A height-adjusting arm, 5 mm thick, swings beside the steel box of a therapy machine. This part is its bearing.

- It sits on the box's side, held by an M10 bolt of grade 8.8 through its middle, with a 20 mm washer under the bolt's head.
- The bolt must be fully tight while the arm still turns.
- The arm's bore is 16 mm.
- 26 mm away a clamp holds the arm with a 1.6 mm washer between arm and box. The arm must stand parallel to the box.
- With the clamp tight, the arm's design load is 97 N m, shared as a force pair between clamp and pivot.
- Adjusted by hand now and then; no lubrication; wiped with disinfectant.
- 400 a year.

To let the bolt be tight and the arm free, the sleeve must be longer than the arm is thick. Its journal is 5.3 mm long for a 5 mm arm, which leaves 0.3 mm of play under the washer.

A flange 1.6 mm thick stands between arm and box. It matches the clamp's washer, so the arm stays parallel. The flange is 22 mm across, which gives the arm a broad face to turn against.

The journal is 15.95 mm, 0.05 under the arm's bore, and the hole is 10.2 mm for the M10 bolt. The pair of forces is 97 / 0.026 = 3.7 kN, or 3,700 / (16 x 5) = 46 MPa on the journal, which is modest for steel. The tight bolt loads the sleeve harder: it presses with about 25 kN on the journal's ring of 118 mm², which is 212 MPa, and 254 MPa at the chamfered end. Annealed 303 may yield from 190 MPa, and the journal would then swell in a bore that leaves it only 0.05 mm. So the bar is ordered cold-drawn, with a proof stress of at least 350 MPa, 1.4 times the stress at the chamfered end. The order gives that figure and asks for the mill's certificate, as the word "cold-drawn" alone doesn't promise it in bar this thick.

Stainless 303 machines freely and needs no coating that the arm would rub off. Journal and bore are turned in one chucking, so they run true.

CAD program (CadQuery, mm):

```python
"""Pivot sleeve."""

import cadquery as cq

LEAD_IN = 0.3
BAR_T = 5
WASHER_T = 1.6
LIFT_BOLT = 10  # grade 8.8
SLEEVE_D = 16

# Of cold-drawn stainless 303 with a proof stress of at least 350 MPa: the tight bolt puts 254 on the journal's chamfered end
PIVOT_SLEEVE_BORE = LIFT_BOLT + 0.2

result = (
    cq.Workplane("XY")
    .circle(22 / 2)
    .extrude(WASHER_T)
    .faces(">Z")
    .workplane()
    .circle((SLEEVE_D - 0.05) / 2)
    .extrude(BAR_T + 0.3)
    .faces(">Z")
    .edges()
    .chamfer(LEAD_IN)
    .faces(">Z")
    .workplane()
    .hole(PIVOT_SLEEVE_BORE)
)
```
